- Needed: 3,000 a year, two for each portable lift, to carry the front castors.
- Bought castor: top plate 115 × 100 mm, four M8 bolts on a pattern 90 across and 76 along. It swivels 95 mm ahead of the leg's end, with 40 mm of trail.
- The leg is a steel tube, 50 wide and 100 high, open at the end. The castor's top plate lies 25 mm below the leg's top.
- Above sits a steel channel, 60.6 wide. It laps the leg by 25 mm and runs 120 ahead; its edges are 19 mm below the leg's top.
- The castor pushes up with 2.5 kN.
- Rain, wet concrete and kerb knocks.

Between the castor's plate and the channel's edges there are 6 mm, so the pad is 6 mm S235. It is laser cut flat, welded and powder coated.

The main plate is 115 mm wide, like the castor, and 150 long: from the leg's end to 5 mm past the castor's plate. Its four 9 mm holes sit 12.5 mm or more from the edges.

When the castor pushes up, the channel is pressed against the leg and the pad is pulled away from it. Two ears, 12 mm wide and 25 long, therefore run back along the leg's sides to be welded there. The moment of 338 N m over 24.5 mm of height gives 13.8 kN. If the ears took it all, they would see about 96 MPa. They stand 50.6 mm apart, which leaves 0.3 mm a side to slide over the tube.

The model, in FreeCAD:

```python
"""Front pad.

The origin is on the castor's swivel axis, at the pad's underside; +Y runs back to the leg and +Z up.
Sizes named _V are measured ahead from the back of the lift's mast; only their differences count here.
"""

import FreeCAD as App
import Part
from FreeCAD import Vector

SIDES = (-1, 1)
CLEAR = {6: 6.6, 8: 9, 10: 11, 12: 13}  # clearance holes for bolts
THICK = 6
LEG_W = 50
LEG_END_V = 980
NOSE_V = 955
NOSE_PLAY = 0.6
PAD_EAR = 12
FRONT_CASTOR_V = 1075
CASTOR_W = 115
CASTOR_HOLES = (90, 76)
PAD_END = 55
back = FRONT_CASTOR_V - LEG_END_V
ears = LEG_END_V - NOSE_V

pad = Part.makeBox(CASTOR_W, back + PAD_END, THICK, Vector(-CASTOR_W / 2, -PAD_END, 0))
pad = pad.makeFillet(8, [e for e in pad.Edges if e.BoundBox.ZLength > THICK / 2])

# welded along the sides of the leg
pad = pad.fuse([
    Part.makeBox(
        PAD_EAR, ears, THICK,
        Vector(s * (LEG_W + NOSE_PLAY + PAD_EAR) / 2 - PAD_EAR / 2, back, 0),
    )
    for s in SIDES
]).removeSplitter()

pad = pad.cut([
    Part.makeCylinder(
        CLEAR[8] / 2, THICK + 2,
        Vector(sx * CASTOR_HOLES[0] / 2, sy * CASTOR_HOLES[1] / 2, -1),
    )
    for sx in SIDES
    for sy in SIDES
])

result = pad
Part.show(result)
```
